- Spacer on a wheel shaft, between a taper roller bearing's inner ring and the shaft's shoulder. It turns with the shaft.
- Datum: the bearing ring's back face. The shoulder is 8 mm from it.
- Shaft: 65.02 mm in diameter, with a 5 mm fillet into the shoulder. The wheel's whole bending moment passes there, so the fillet must not be cut back or touched.
- The shoulder's face is flat out to 96 mm in diameter.
- Bearing ring: flat from 68 to 83 mm in diameter, with a 1.5 mm corner that would foul the fillet. Its cage runs just outside.
- The housing round the ring is bored to 103 mm or more.
- Thrust: about 15 kN, in grease.
- 120 a year, four to a truck.

The bearing's small corner cannot seat against a 5 mm fillet, and a smaller fillet would weaken the shaft. The ring bridges it.

It is 8 mm wide, with a 65.1 mm bore that slides on with 0.08 mm of play. At the shoulder end the bore opens with a 5 mm bevel at 45°. The bevel starts where the fillet starts and stays about 1.5 mm clear of its middle.

The outside is 86 mm. That leaves a flat from 75.1 to 86 mm against the shoulder, 1380 mm² in area, so 15 kN presses with 11 MPa. No hardening is needed. On the bearing's side a 2 mm bevel brings the face down to 82 mm, which keeps it on the inner ring and away from the cage.

It is bored in 42CrMo4 hollow bar, parted off and faced, so little metal is wasted.

CAD program (build123d, mm):

```python
"""Abutment ring."""

from build123d import *

OUTER_TAPER = (65, 100, 23)
ABUTMENT, SHAFT_FILLET = (86, 8), 5  # a ring behind the outer cone bridges the fillet, through which the wheel's whole moment passes


def turned(*profile):
    """A solid of revolution about Z from (diameter, z) corners."""
    with BuildSketch(Plane.XZ) as section:
        Polygon(*[(d / 2, z) for d, z in profile], align=None)
    revolve(section.sketch, Axis.Z)


ABUTMENT_BORE = OUTER_TAPER[0] + 0.1
ABUTMENT_INSIDE = [(ABUTMENT_BORE + 2 * SHAFT_FILLET, ABUTMENT[1]), (ABUTMENT_BORE, ABUTMENT[1] - SHAFT_FILLET), (ABUTMENT_BORE, 0)]

outside, wide = ABUTMENT
with BuildPart() as abutment:
    turned(*ABUTMENT_INSIDE, (outside - 4, 0), (outside, 2), (outside, wide))

result = abutment.part
```
